A brake coil is wound on this former, lowered into a steel groove and potted with epoxy.

The groove runs from 31 to 49 mm diameter and is 21.5 mm deep. Measured from its floor, the former must end at least 0.8 mm below the groove's mouth, so that resin covers it. It has to carry 4900 turns of 0.132 mm copper wire, about 0.15 mm over the enamel, and keep that wire off the steel at 90 V DC. The leads leave outward through a slot in the steel that opens between the former's ends, so nothing needs to pass through the former itself.

The coil works at up to 120 °C. Flame-retardant material is required. Quantity: 6000 a year.

Wire area comes first. 4900 turns of 0.15 mm, laid square, need about 110 mm². A core of 33.5 mm and a winding 47.5 mm across, 18.2 long, offer 127 mm², so the wall between wire and steel can only be about 1 mm.

Glass-filled PBT of grade V0 moulds that thin, is flame retardant and stays stiff at 120 °C. The bobbin is 31.3 inside and 48.7 outside, 0.15 clear of the groove on each side, and 20.5 long, which leaves 1 mm at the mouth for resin.

Two slides form the winding room. Its cheeks are 1 thick at the rim and lean by 1°, so the slides draw freely and the cheeks are thickest at the core, where the winding's push bends them most. The bore opens by 0.6° for its core pin. With the leads leaving sideways, both cheeks stay whole.

The part in CadQuery (millimetres):

```python
"""Brake bobbin. z = 0 is its end at the groove's mouth; the end at z = 20.5 stands on the groove's floor."""

import math
import cadquery as cq

GROOVE_IN = 31
GROOVE_OUT = 49
BOBBIN_L = 20.5
BOBBIN_WALL = 1
BOBBIN_PLAY = 0.3


def lean(height, angle):
    return height * math.tan(math.radians(angle))


BOBBIN_BORE, BOBBIN_D = GROOVE_IN + BOBBIN_PLAY, GROOVE_OUT - BOBBIN_PLAY
BOBBIN_CORE = BOBBIN_BORE + 2 * BOBBIN_WALL + 0.2
CHEEK_LEAN = lean((BOBBIN_D - BOBBIN_CORE) / 2, 1)

bore, core, rim = BOBBIN_BORE / 2, BOBBIN_CORE / 2, BOBBIN_D / 2
bobbin = (
    cq.Workplane("XZ")
    .polyline([
        (bore + lean(BOBBIN_L, 0.6), 0), (rim, 0), (rim, BOBBIN_WALL), (core, BOBBIN_WALL + CHEEK_LEAN),
        (core, BOBBIN_L - BOBBIN_WALL - CHEEK_LEAN), (rim, BOBBIN_L - BOBBIN_WALL), (rim, BOBBIN_L), (bore, BOBBIN_L),
    ])
    .close()
    .revolve(360, (0, 0, 0), (0, 1, 0))
    # the core's two corners: third radius from the axis, after the two ends of the bore
    .edges(cq.selectors.RadiusNthSelector(2))
    .fillet(0.3)
)

result = bobbin
```
